When the power fails, this spring must stop a water valve's disc from driving its actuator backward. It sits in a fixed steel drum with a 19 mm bore and grips it by friction.

Two coaxial parts act on the spring inside the drum, both reaching 7.4 mm from the axis. A finger on the driving wheel, about 100° wide, must loosen the spring and then turn the driven dog, in either direction. The dog's claw fills the half circle opposite. When the valve pushes back, the claw must tighten the spring against the drum, again in either direction. The dog's hub is 9.2 mm across.

Along the axis there is 9.5 mm between the dog's flange and the driving wheel. The drum's bore covers all but 0.4 mm of that at the bottom and 0.3 mm at the top.

The valve brings back up to 1.1 N m. The finger drives with up to 2.3 N m. Everything runs in grease, with friction of about 0.1, for 8,000 open-and-shut cycles. 5,000 a year.

A coil that is slightly too large for the drum grips it by itself, and each turn multiplies the grip. I coil it from 1.4 mm spring steel wire, 19.4 mm across when free, so the 19 mm bore closes it by 0.4 mm.

That bends the wire to about 360 MPa, which spring wire stands for good, and gives a starting moment of about 0.1 N m. Over 5.2 turns, at friction 0.1, the grip grows by e^(0.1 x 33) = 27. The lock should then hold about 0.098 x 26 = 2.5 N m, against the 1.1 N m needed. This is still to be tested.

Both ends bend inward as tangs, 120° apart when free, with the finger between them. Closing the coil into the drum winds them on by about 40°, to about 160° apart, which still fits in the 180° that the claw leaves them. Whichever tang the finger pushes winds the coil smaller and frees it. The claw pushes from the other side and spreads it.

The tangs end 5 mm from the axis when free. The drum presses them in by 0.2 mm, to 4.8 mm, which leaves them 0.2 mm clear of the hub. The pitch of 1.5 mm leaves 0.1 mm between turns, so they don't rub, and the coil is 9.3 mm long.

CAD program (CadQuery, mm):

```python
"""Lock spring."""

from math import asin, cos, degrees, radians, sin, tan
import cadquery as cq

DRUM_D = (19, 23)
LOCK_WIRE, LOCK_PITCH, LOCK_COILS, LOCK_PRESS, TANG_GAP, TANG_BEND, TANG_TIP = 1.4, 1.5, 5, 0.2, 120, 2, 5


def polar(r, angle, z=0):
    return cq.Vector(r * cos(radians(angle)), r * sin(radians(angle)), z)


COIL_R = (DRUM_D[0] - LOCK_WIRE) / 2 + LOCK_PRESS
TANG_LEAD = degrees(asin(TANG_BEND / (COIL_R - TANG_BEND)))
TANG_ROOT, COIL_ANGLE = TANG_BEND / tan(radians(TANG_LEAD)), 360 * LOCK_COILS + TANG_GAP - 2 * TANG_LEAD

high = LOCK_PITCH * COIL_ANGLE / 360
coil = (
    cq.Wire.makeHelix(LOCK_PITCH, high, COIL_R)
    .Edges()[0]
    .rotate(cq.Vector(0, 0, 0), cq.Vector(0, 0, 1), TANG_LEAD - TANG_GAP)
)

low_tip, low_root = [polar(r, -TANG_GAP) for r in (TANG_TIP, TANG_ROOT)]
high_tip, high_root = [polar(r, 0, high) for r in (TANG_TIP, TANG_ROOT)]
path = cq.Wire.assembleEdges(
    [
        cq.Edge.makeLine(low_tip, low_root),
        cq.Edge.makeTangentArc(low_root, polar(1, -TANG_GAP), coil.startPoint()),
        coil,
        cq.Edge.makeTangentArc(coil.endPoint(), polar(1, 90 - TANG_LEAD), high_root),
        cq.Edge.makeLine(high_root, high_tip),
    ]
)

result = (
    cq.Workplane(cq.Plane(origin=low_tip, xDir=(0, 0, 1), normal=polar(1, -TANG_GAP)))
    .circle(LOCK_WIRE / 2)
    .sweep(path, transition="transformed")
)
```
